- Rim for the undriven wheels of a desktop-size robot; 40 a year.
- Datum: the wheel's inner face, distances outward.
- Axle pin: 2.46 mm, smooth from 1.95 to 6.75, with a shoulder at one end and a 3.4 mm head at the other.
- The steering arm's end reaches into the wheel as far as 1.95, within 4.7 mm of the axis.
- Tyre: rubber, 7.5 mm wide, bore 14.2 mm unstretched, with a groove 0.4 mm deep round the middle of its bore. It should sit stretched by about 0.6 mm and must not creep sideways.
- Load: 6.5 N radially, about 170 rpm, clean indoor floor.
- Low mass is welcome.

The steering arm reaches 1.95 mm into the wheel, so the spokes sit toward the outside, from 3.2 to 6.4 mm. The barrel is open behind them, 13.2 mm across with a 0.8 mm wall.

Spokes 0.6 mm wide would need a costly mould, and 40 rims a year don't justify one. Resin printing forms them directly, with the spoked face down. The hub then starts 0.9 mm and the spokes 1.1 mm above the barrel's edge, so both need short supports, which are cut off afterwards. Printed bores aren't true enough to run on, so the 2.5 mm bore is reamed afterwards.

Ten spokes fork at 4.2 mm radius. Their twenty tips meet the barrel every 18°, which supports the thin wall evenly.

The hub runs from 2.1 to 6.6 mm and leaves 0.15 mm at each end of the pin. Over 2.5 × 4.5 mm, the load presses with only 0.6 MPa.

The tyre seat is 14.8 mm across with a 0.4 mm bead round its middle. A chamfer on the inner edge helps the tyre on.

The part in FreeCAD (millimetres):

```python
"""Front rim."""

import math

import FreeCAD as App
import Part
from FreeCAD import Vector

SIDES = (-1, 1)  # the two prongs of a spoke's fork
LEAD_IN = 0.3  # chamfer on the bore's mouth and the tyre seat's inner edge
TYRE_W = 7.5
RIM_BEAD = 0.4
RIM_D, RIM_WALL = 14.8, 0.8
SPOKES, SPOKE_W, SPOKE_Z, SPOKE_T = 10, 0.6, 3.2, 3.2
SPOKE_FORK_R, SPOKE_FORK_ANGLE = 4.2, 9
HUB_D = 4.8
HUB_TOP = 6.6
FRONT_HUB_Z = 2.1  # the steering arm's end reaches into the wheel
PIN_HOLE = 2.5

Z_AXIS = Vector(0, 0, 1)


def lead_in_hole(diameter, top):
    """A through hole with a chamfer at its mouth."""
    r = diameter / 2
    hole = Part.makeCylinder(r, top)
    mouth = Part.makeCone(r, r + LEAD_IN, LEAD_IN, Vector(0, 0, top - LEAD_IN))
    return hole.fuse(mouth)


def tyre_seat(diameter):
    seat = Part.makeCylinder(diameter / 2, TYRE_W)
    bead = Part.makeTorus(diameter / 2, RIM_BEAD, Vector(0, 0, TYRE_W / 2))
    return seat.fuse(bead).removeSplitter()


def spoke_bar(start, end):
    """A straight bar between two points, its ends buried in the parts it joins."""
    run = end - start
    bar = Part.makeBox(run.Length, SPOKE_W, SPOKE_T, Vector(0, -SPOKE_W / 2, SPOKE_Z))
    bar.rotate(Vector(0, 0, 0), Z_AXIS, math.degrees(math.atan2(run.y, run.x)))
    bar.translate(start)
    return bar


def spoke_pattern():
    """Ten spokes, each forked toward the barrel."""
    tip_r = (RIM_D - RIM_WALL) / 2
    fork = Vector(SPOKE_FORK_R, 0, 0)
    stem = spoke_bar(Vector(SPOKE_FORK_R * 0.4, 0, 0), fork)
    prongs = []
    for s in SIDES:
        a = math.radians(s * SPOKE_FORK_ANGLE)
        tip = Vector(tip_r * math.cos(a), tip_r * math.sin(a), 0)
        prongs.append(spoke_bar(fork, tip))
    spoke = stem.multiFuse(prongs).removeSplitter()
    return [spoke.rotated(Vector(0, 0, 0), Z_AXIS, i * 360 / SPOKES) for i in range(SPOKES)]


def rim_blank(hub_from):
    rim = tyre_seat(RIM_D)
    bottom_edge = [e for e in rim.Edges if e.BoundBox.ZMax < 0.01]
    rim = rim.makeChamfer(LEAD_IN, bottom_edge)
    rim = rim.cut(Part.makeCylinder(RIM_D / 2 - RIM_WALL, TYRE_W))
    hub = Part.makeCylinder(HUB_D / 2, HUB_TOP - hub_from, Vector(0, 0, hub_from))
    return rim.multiFuse(spoke_pattern() + [hub]).removeSplitter()


rim = rim_blank(FRONT_HUB_Z)
result = rim.cut(lead_in_hole(PIN_HOLE, HUB_TOP)).removeSplitter()
Part.show(result)
```
